Weighted bar that steadies a small rotor by keeping its own plane as it spins. There is one on each of two rotors, which turn opposite ways; a single design must serve both.

- Datum: its rocking axis, where it crosses the mast.
- Hub: 3.1 mm barrel inside the bar's middle. Two flat cheeks, 1.9 mm either side, have sockets 1.05 mm wide and 0.55 mm deep. The bar snaps down over them.
- It rocks 15° each way and must stop itself on the barrel.
- Two links hang from it at (4.8, 4.8) and (-4.8, -4.8), by eyes 1.4 mm wide that snap on balls of 1.7 mm.
- Other blades turn 17 mm above it.
- It packs at 30° to the blades, in a carton 50 mm deep.
- 3,400 rpm at most.
- One million a year.

A bar steadies best with its mass far out, so I put a weight at each end of a thin rod. The carton limits the reach: with the weights' centres at 37 mm and 30° of turn, the depth is 2 x (37 x 0.5 + 4) = 45 mm. Each weight is a domed puck 8 mm across and 5.2 mm thick, about 0.25 g. At full speed it pulls with 1.2 N, or 0.7 MPa in the 1.5 mm rod.

Everything is one nylon moulding, weights included. The middle is a six-sided ring with a 0.9 mm wall, which springs open over the hub until two 1 mm stubs drop into the sockets. Ribs inside the ring meet the barrel at 15°. They are slit in the middle so that the ring can still spring.

The bar is symmetrical about its own plane, so turned over it suits the other rotor. The mould parts in that plane too, through stubs and balls.

The part in build123d (millimetres):

```python
"""Flybar. The same above and below: turned over, it serves the other hand."""

from functools import cache
from math import cos, radians, sin
from build123d import *

SNUG = 0.05  # gap between the ring and each of the hub's cheeks
HUB_D = 3.1
CHEEK_Y = 1.9
ROCK_RANGE = 15
FLYBAR_L, ROD_D = 82, 1.5
WEIGHT_D, WEIGHT_RIM, WEIGHT_H = 8, 3.9, 5.2
RING_H, RING_SIDE, RING_END, RING_WALL = 2.5, 2.4, 5.4, 0.9
BLEND_X, BLEND_L, BLEND_D = 5.6, 2, 2
STUB_D, STUB_L = 1, 0.55
BUFFER_T, BUFFER_SLIT = 0.9, 0.9  # ribs in the ring that stop it on the hub, slit so that it still springs
STUD_OFFSET, STUD_D, STUD_NECK_D, STUD_ROOT_D, STUD_L = 4.8, 1.7, 1.1, 1.5, 4
EYE_W = 1.4
ON_BASE = (Align.CENTER, Align.CENTER, Align.MIN)
RING_Y = CHEEK_Y + SNUG
BUFFER_X = ((HUB_D**2 - BUFFER_SLIT**2) ** 0.5 + RING_H * sin(radians(ROCK_RANGE))) / 2 / cos(radians(ROCK_RANGE))


@cache
def ball_stud(root_d, length):
    """A ball at the origin, on a stalk along -Y."""
    neck_y = -((STUD_D**2 - STUD_NECK_D**2) ** 0.5) / 2
    with BuildPart() as stud:
        with BuildSketch():
            with BuildLine():
                ThreePointArc((0, STUD_D / 2), (STUD_D / 2, 0), (STUD_NECK_D / 2, neck_y))
                Polyline((STUD_NECK_D / 2, neck_y), (STUD_NECK_D / 2, -EYE_W), (STUD_ROOT_D / 2, -EYE_W - 1), (root_d / 2, -length), (0, -length), (0, STUD_D / 2))
            make_face()
        revolve(axis=Axis.Y)
    return stud.part


weight_x = (FLYBAR_L - WEIGHT_D) / 2
with BuildPart(mode=Mode.PRIVATE) as weight:
    with BuildSketch(Plane.XZ) as section:
        with BuildLine():
            for side in (1, -1):
                TangentArc((0, side * WEIGHT_H / 2), (WEIGHT_D / 2, side * WEIGHT_RIM / 2), tangent=(1, 0))
            Line((0, -WEIGHT_H / 2), (0, WEIGHT_H / 2))
            Line((WEIGHT_D / 2, -WEIGHT_RIM / 2), (WEIGHT_D / 2, WEIGHT_RIM / 2))
        make_face()
        fillet(section.vertices().group_by(Axis.X)[-1], 0.5)
    revolve(axis=Axis.Z)
with BuildPart(mode=Mode.PRIVATE) as stem:  # the rod swells into the ring and into each weight
    with BuildSketch(Plane.XZ):
        rim_x = weight_x - WEIGHT_D / 2
        half = [(BLEND_X, BLEND_D / 2), (BLEND_X + BLEND_L, ROD_D / 2), (rim_x - 0.7, ROD_D / 2), (rim_x + 0.3, ROD_D / 2 + 0.5), (rim_x + 0.3, 0)]
        Polygon(*half, *[(-x, r) for x, r in half[::-1]], align=None)
    revolve(axis=Axis.X)
with BuildPart() as bar:
    with BuildSketch() as eye:
        Polygon((RING_END, 0), (RING_SIDE, RING_Y), (-RING_SIDE, RING_Y), (-RING_END, 0), (-RING_SIDE, -RING_Y), (RING_SIDE, -RING_Y), align=None)
        fillet(eye.vertices(), 0.8)
    extrude(offset(eye.sketch, RING_WALL, mode=Mode.PRIVATE), amount=RING_H / 2, both=True)
    chamfer(bar.edges().group_by(Axis.Z)[0] + bar.edges().group_by(Axis.Z)[-1], 0.2)
    add(stem.part)
    with PolarLocations(weight_x, 2):
        add(weight.part)
    with PolarLocations(0, 2):
        with Locations((STUD_OFFSET, STUD_OFFSET)):
            add(ball_stud(STUD_ROOT_D, STUD_L))
    with BuildSketch() as opening:
        add(eye.sketch)
        with GridLocations(2 * BUFFER_X + BUFFER_T, BUFFER_SLIT + RING_Y, 2, 2):
            Rectangle(BUFFER_T, RING_Y, mode=Mode.SUBTRACT)
    extrude(opening.sketch, amount=RING_H, both=True, mode=Mode.SUBTRACT)
    for side in (1, -1):  # pivot stubs
        with Locations(Pos(0, side * RING_Y) * Rot(90 * side, 0, 0)):
            Cylinder(STUB_D / 2, STUB_L, align=ON_BASE)

result = bar.part
```
